- Covers a servo sunk in the underside of a wing and leaves its arm free to move.
- Datum: the servo's output axis, which runs along the wing. The lid's seat is 5.8 mm below it.
- The seat is a tray, 47 by 54 mm. It reaches 14.5 mm ahead of the axis and 32.5 behind; along the wing, 10 mm to one side of the arm and 44 to the other.
- The tray has four pilot holes for 2.2 mm tapping screws, 10.3 ahead and 28.3 behind, 5 to the one side and 39 to the other.
- The arm is 5 mm wide and 2 thick. It swings from 27 degrees forward to 36 degrees aft of square to the seat.
- The wing's skin round the tray is 0.9 mm thick, in an opening of 48.4 by 55 mm.
- Suction about 0.85 kPa, sun, rain. Eight a year, fitting left and right wings.

Suction pulls on the lid with 0.00085 × 47 × 54 = 2.2 N, so a thin flat plate is strong enough. I cut it by laser from 0.8 mm ASA, which stands sunlight and lies almost flush with the skin. Its outline is the tray's, with corners of 1.5 mm radius.

The slot follows from the arm's swing. At the lid's outer face, 6.6 mm below the axis, the arm's edge reaches 6.2 mm forward and 7.8 mm aft. The slot runs from 8 mm ahead to 11 behind, so at least 1.7 mm stays free at both ends. It is 4 mm wide, 1 mm clear on each side of the arm.

Two screws in opposite corners carry so small a load, and halve the work when a servo is changed, but they don't keep the lid shut. With ASA's modulus of about 2000 N/mm², each free corner, 36 mm from the line between the screws, bends out by 0.00085 × 36⁴ / (2 × 2000 × 0.8³) = 0.7 mm. That line itself bows by some 0.5 to 1.4 mm, depending on how stiffly the screws clamp it. So the free corners lift 1.2 to 2.1 mm, more than the lid's thickness, and the front one scoops air and rain.

The lid therefore has four screws, one over each of the tray's pilot holes. Midway between screws 44 mm apart, its front and rear edges then lift about 5 × 0.00085 × 44⁴ / (32 × 2000 × 0.8³) = 0.5 mm. That is less than the lid's thickness, so the front edge stands out a little, but its inner face stays within the skin's opening and it doesn't scoop. All holes are 2.4 mm. The plate is flat with no countersinks, so turning it over makes it fit the other wing.

CAD program (CadQuery, mm):

```python
"""Servo lid. x runs aft from the servo's axis, y along the wing from the middle of the arm.
z = 0 is the outer face, 6.6 below the axis; on the other wing the lid is turned over."""

import cadquery as cq

CLEAR = {2: 2.4, 3: 3.4, 4: 4.5, 5: 5.5}  # clearance holes, by thread
SERVO_LUG_Y = -17
SERVO_TRAY_X = (-14.5, 32.5)
SERVO_TRAY_W = 54
LID_T = 0.8
LID_SCREWS = [(x, y) for x in (-10.3, 28.3) for y in (-39, 5)]  # in all four corners, as a free one would lift into the airstream


def window(u, v, r, height):
    """A rounded rectangle between two pairs of coordinates, raised from z = 0."""
    return (
        cq.Workplane("XY")
        .center((u[0] + u[1]) / 2, (v[0] + v[1]) / 2)
        .rect(u[1] - u[0], v[1] - v[0])
        .extrude(height)
        .edges("|Z")
        .fillet(r)
    )


lid = window(SERVO_TRAY_X, (SERVO_LUG_Y - SERVO_TRAY_W / 2, SERVO_LUG_Y + SERVO_TRAY_W / 2), 1.5, LID_T)
lid = lid.cut(window((-8, 11), (-2, 2), 1.5, LID_T))
screws = cq.Workplane("XY").pushPoints(LID_SCREWS).circle(CLEAR[2] / 2).extrude(LID_T)

result = lid.cut(screws)
```
